Design the holder that keeps a loose M6 nut behind a square hole in a rack rail. It must clip in by hand from behind with no more than 30 N, and come out again for at least 10 refits.

- **Rail:** steel, 1.7 to 2.6 mm thick, hole 9.5 mm square. Holes are as close as 12.7 mm up the rail, and each may hold one. Sideways is free, with 12 mm behind the rail. An equipment ear clamps over the front.
- **Nut:** 11.2 mm square, 14 mm over its blunt corners, 4 mm thick, edges rounded 0.2 mm. It needs at least 0.3 mm of float each way, must not fall out, and goes in after the holder is finished.
- **Screw:** M6, passes right through the nut and out behind.
- **Loads:** the screw pulls the nut towards the rail with 2.5 kN and turns it with up to 3 N m.

Indoor air with condensation. We make 5 million a year.

A part that squeezes through a hole and then takes 2.5 kN has to be spring steel. I fold it from 0.35 mm C45 strip in a progressive die while soft, then harden, temper, zinc plate and bake it.

Two walls rise from the base. Each turns in as a shoulder between nut and rail, up as a neck 8 mm wide, and out as a hook. The free necks span 9.6 to 9.9 mm and press in the 9.5 mm hole. The hooks span 12.6 mm. I estimate 24 N to fit the thickest rail, to be tested.

Four end tabs stand 11.9 mm apart inside, giving the nut 0.35 mm each way and stopping its corners from turning while the screw runs in. They can't hold 3 N m: two tabs would share it 7.4 mm apart, 400 N each, and each bends at about 60 N, so 0.4 N m in all. Once tight, the nut is held by friction under the shoulders, about 2.5 kN × 0.15 × 5.6 mm = 2.1 N m. At that pull a free-running thread turns it with only 1.6 N m. A seized one that passes on the full 3 N m will bend the tabs; whether the walls then catch the nut's corners is to be tested. Over the tabs the cage is 12.6 mm, so neighbours clear by 0.1 mm with the hooks left and right.

The 7.2 mm base hole gives the screw 0.6 mm each way. Round-ended notches keep cracks from the walls' roots.

The jaw suits a 2.6 mm rail. Thinner rails close it for good when tightened.

The part in FreeCAD (millimetres):

```python
"""Cage."""

import FreeCAD as App
import Part
from FreeCAD import Vector
from math import cos, radians, tan

RAIL_HOLE = 9.5                 # EIA-310 square hole, in a rail 1.7 to 2.6 thick
RAIL_PITCH = 12.7               # EIA-310, between the closest two holes
STRIP = 0.35
BEND_R = 0.55                   # inside the bends; the steel bears no tighter one at the heels and tabs
HOOK_R = 0.9                    # inside the hooks, which ride on the hole's front edge and draw the shoulders to the rail
BASE_W = 11
BASE_HOLE = 7.2                 # clears the screw over the nut's whole float
WALL_L, WALL_H, WALL_LEAN = 9.5, 4.6, 5
SHOULDER_Z, SHOULDER_RISE = 5.7, 10
WING_W, CAGE_H = 8, 9.1         # the jaw just takes the thickest rail; the screw closes it on a thinner one, and it stays so
NECK_SPAN, NECK_LEAN, HOOK_SPAN = RAIL_HOLE, 6, 12.6
CAGE_L = RAIL_PITCH - 0.1       # over the tabs, so that neighbours clear each other
TAB_SPAN, TAB_W, TAB_H, TAB_R = 11.9, 3, 2.8, 0.5
RELIEF = 0.3                    # how far the notch between wall and tab reaches past the heel
STUB_W, STUB_R = 3.8, 0.6       # what is left of the strip's carrier
CORNER_R = 0.3
MID_R = BEND_R + STRIP / 2
WING_R = [BEND_R, BEND_R, BEND_R, HOOK_R]       # heel, knee, neck and hook
TAB_X = (CAGE_L - STRIP) / 2
TAB_ROOT = TAB_X - MID_R
HEEL_Y = BASE_W / 2 + MID_R * tan(radians(90 - WALL_LEAN) / 2)
KNEE_Y = HEEL_Y + (SHOULDER_Z - STRIP / 2) * tan(radians(WALL_LEAN))
NECK_Y = (NECK_SPAN - STRIP) / 2
NECK_Z = SHOULDER_Z + (KNEE_Y - NECK_Y) * tan(radians(SHOULDER_RISE))
HOOK_Z = CAGE_H - STRIP / 2
HOOK_Y = NECK_Y + (HOOK_Z - NECK_Z) * tan(radians(NECK_LEAN))
WING = [(0, STRIP / 2), (HEEL_Y, STRIP / 2), (KNEE_Y, SHOULDER_Z), (NECK_Y, NECK_Z), (HOOK_Y, HOOK_Z), (HOOK_SPAN / 2, HOOK_Z)]
TAB = [(WALL_L / 2, STRIP / 2), (TAB_X, STRIP / 2), (TAB_X, TAB_H)]


def bent_strip(points, radii, normal):
    """Draw the strip's section along its middle line, with a bend radius for each corner."""
    legs = [(b - a).normalize() for a, b in zip(points, points[1:])]
    # Ends of the straight lengths and middles of the bends, each with its direction
    stations = [(points[0], legs[0])]
    for corner, u, v, r in zip(points[1:], legs, legs[1:], radii):
        half_angle = u.getAngle(v) / 2
        setback = r * tan(half_angle)
        inward = (v - u).normalize()
        stations += [
            (corner - u * setback, u),
            (corner + inward * (r / cos(half_angle) - r), (u + v).normalize()),
            (corner + v * setback, v),
        ]
    stations.append((points[-1], legs[-1]))

    h = STRIP / 2
    left = [p + normal.cross(d) * h for p, d in stations]
    right = [p - normal.cross(d) * h for p, d in reversed(stations)]
    outline = []
    for side, opposite in ((left, right), (right, left)):
        outline.append(Part.LineSegment(side[0], side[1]))
        for i in range(1, len(side) - 1, 3):
            outline.append(Part.Arc(side[i], side[i + 1], side[i + 2]))
            outline.append(Part.LineSegment(side[i + 2], side[i + 3]))
        outline.append(Part.LineSegment(side[-1], opposite[0]))
    return Part.Face(Part.Wire([curve.toShape() for curve in outline]))


def fillet_at(shape, radius, middles):
    """Round the straight edges that have these middles."""
    edges = [e for e in shape.Edges if any(e.CenterOfMass.distanceToPoint(m) < 1e-5 for m in middles)]
    return shape.makeFillet(radius, edges)


# A quarter is built. Wall and wing, narrowed above the wall
side = Part.makeBox(WALL_L / 2, HOOK_SPAN, WALL_H).fuse(
    Part.makeBox(WING_W / 2, HOOK_SPAN, CAGE_H + STRIP)
).removeSplitter()
side = fillet_at(side, CORNER_R, [Vector(x, HOOK_SPAN / 2, WALL_H) for x in (WALL_L / 2, WING_W / 2)])
wing = (
    bent_strip([Vector(0, y, z) for y, z in WING], [r + STRIP / 2 for r in WING_R], Vector(1, 0, 0))
    .extrude(Vector(WALL_L / 2, 0, 0))
    .common(side)
)

# End tab
tab = bent_strip([Vector(x, TAB_SPAN / 2, z) for x, z in TAB], [MID_R], Vector(0, 1, 0)).extrude(Vector(0, -TAB_W, 0))
tab = fillet_at(tab, TAB_R, [Vector(TAB_X, y, TAB_H) for y in (TAB_SPAN / 2, TAB_SPAN / 2 - TAB_W)])

# Base and carrier stub, rounded at its root, where the base bends most
base = Part.makeBox(CAGE_L / 2, STUB_W / 2, STRIP).fuse(
    Part.makeBox(TAB_ROOT, BASE_W / 2, STRIP)
).removeSplitter()
base = fillet_at(base, STUB_R, [Vector(TAB_ROOT, STUB_W / 2, STRIP / 2)])

# Round-ended relief, so that no crack starts at the wall's root
relief_y = BASE_W / 2 - RELIEF
relief = Part.makeBox(TAB_ROOT - WALL_L / 2, TAB_W, STRIP, Vector(WALL_L / 2, relief_y, 0))
relief = fillet_at(relief, CORNER_R, [Vector(x, relief_y, STRIP / 2) for x in (WALL_L / 2, TAB_ROOT)])

quarter = wing.fuse(tab).fuse(base).removeSplitter().cut(relief)
half = quarter.fuse(quarter.mirror(Vector(0, 0, 0), Vector(0, 1, 0))).removeSplitter()
cage = half.fuse(half.mirror(Vector(0, 0, 0), Vector(1, 0, 0))).removeSplitter()
cage = cage.cut(Part.makeCylinder(BASE_HOLE / 2, STRIP)).removeSplitter()

result = cage
Part.show(result)
```
